Three upright arms hold up the catch net of a table tennis robot. One design should serve all three places. Heights are from the axis of the lower bolt.

- Middle arm: held by M4 bolts at 0 and 30.
- Outer arms: swing 45 degrees on one M4 bolt at 0, above a floor 14 below it.
- All stand in a slot 12 deep, in the direction of the bolts.
- A cloth sleeve, 12.1 across inside, slides on from the top. It covers heights 86 to 668 and is held by an M3 screw through the arm at 650, parallel to the bolts.
- A ribbed plug, made for round 12 mm tube with a wall of 0.8 to 2, closes the top end.
- Load: 10 N at the top, along the bolts. It may flex but not stay bent.
- Indoors, handled often; 12,000 a year.

The slot and the sleeve both suit a round 12 mm section, and the arm should be light, so I take mild steel tube with a 1 mm wall. It is sawn to 680 mm, drilled in a jig and painted. No tool beyond the jig is needed.

The tube starts 10 below the lower bolt. Its bottom corners swing on a radius of 11.7, inside the 14 available. It ends 2 above the sleeve. All three arms get both 4.2 mm bolt holes, though the outer ones use only the lower; one part is simpler to stock than two. A 3.2 mm hole takes the sleeve's screw.

The weakest place is the upper bolt hole, because the load pulls on exactly the walls it cuts. There 10 N at 640 mm makes 6.4 N m on a section modulus of about 45 mm³: 140 MPa, against a yield of 235. The top moves about 8 mm and springs back.

The part in build123d (millimetres):

```python
"""Net arm. z runs up from the tube's lower end, which is 10 below the axis of the lower bolt."""

import math
from build123d import *

CLEAR_D = 3.2
ARM_D, ARM_WALL, ARM_L, ARM_HOLES, ARM_HOLE_D = 12, 1, 680, (10, 40), 4.2
SLEEVE_BOLT = 660
CUT = Mode.SUBTRACT


def tan(angle):
    return math.tan(math.radians(angle))


def pin(at, z0, z1, d, draft=0, on=Plane.XY):
    """A round solid from z0 to z1, d across at z1 and wider at z0 by the draft."""
    base = Plane((*at, z0), z_dir=(0, 0, z1 - z0))
    length = abs(z1 - z0)
    shape = Solid.make_cone(d / 2 + length * tan(draft), d / 2, length, base) if draft else Solid.make_cylinder(d / 2, length, base)
    return shape.moved(on.location)


def holes(places, z0, z1, d, draft=0, on=Plane.XY):
    add([pin(at, z0, z1, d, draft, on) for at in places], mode=CUT)


def along_y(side):
    """A plane whose normal is side * y and whose x is x."""
    return Plane((0, 0, 0), x_dir=(1, 0, 0), z_dir=(0, side, 0))


with BuildPart() as arm:
    with BuildSketch():
        Circle(ARM_D / 2)
        Circle(ARM_D / 2 - ARM_WALL, mode=CUT)
    extrude(amount=ARM_L)
    holes([(0, -z) for z in ARM_HOLES], -ARM_D, ARM_D, ARM_HOLE_D, on=along_y(1))
    holes([(0, -SLEEVE_BOLT)], -ARM_D, ARM_D, CLEAR_D, on=along_y(1))

result = arm.part
```
